Turning this part with a 0.6 x 3.5 mm screwdriver closes and opens a wire clamp in a transformer's terminal block. It pushes on the top face of a fixed brass bar, the datum, and works in a steel clamp tapped M3 x 0.5, whose top edge climbs from 2.25 mm above the bar when open to 5.85 mm when closed. A plastic pocket, 5.7 x 5.2 mm, surrounds it up to a roof 8.4 mm above the bar, and the driver comes through a hole in that roof that narrows to 3.9 mm; the part must never fall out there, and when undone it has to push off the roof and drive the clamp down. It takes 0.5 Nm and a 50 N push from the driver, in cabinet air at 40 °C that is sometimes damp, and 48,000 a year are needed.

Two heights fix the length: the bar under the tip and the roof 8.4 mm above it. The screw is 8.2 mm long overall, so it has 0.2 mm of play, and on undoing its head soon meets the roof and forces the clamp down. The 4.8 mm head can't pass the 3.9 mm driver hole, yet turns freely in the 5.2 mm pocket.

The thread runs 5.9 mm up from the tip, enough for the clamp's highest position. The head starts at 6.4 mm and so stays clear of it. A slot 0.7 mm wide and 0.9 mm deep takes the 0.6 mm blade.

At 48,000 a year I have it cold headed from 23MnB4, with a rolled thread. Tightening gives 0.5 / (0.2 x 0.003) = 830 N, or 830 / 4.5 = 185 MPa at the thread's root, and the torque adds about as much in shear. Tempered to 32 HRC, the steel carries both with a good margin. Zinc plating protects it from damp.

The model, in OpenSCAD:

```openscad
// Terminal screw.

$fn = 96;

screw_d = 3;
screw_pitch = 0.5;
screw_l = 6.4;
thread_l = 5.9;
shank_d = screw_d - 0.65 * screw_pitch;

// slot for a 0.6 x 3.5 blade, ISO 2380
head_d = 4.8;
head_h = 1.8;
drive_w = 0.7;
drive_h = 0.9;

chamfer = screw_pitch / 2;
eps = 0.01;

module body() {
    top = screw_l + head_h;
    rotate_extrude()
        polygon([
            [0, 0],
            [screw_d / 2, 0],
            [screw_d / 2, thread_l],
            [shank_d / 2, thread_l],
            [shank_d / 2, screw_l],
            [head_d / 2, screw_l],
            [head_d / 2, top - chamfer],
            [head_d / 2 - chamfer, top],
            [0, top]
        ]);
}

module drive_slot() {
    translate([-head_d / 2 - eps, -drive_w / 2, screw_l + head_h - drive_h])
        cube([head_d + 2 * eps, drive_w, drive_h + eps]);
}

difference() {
    body();
    drive_slot();
}
```
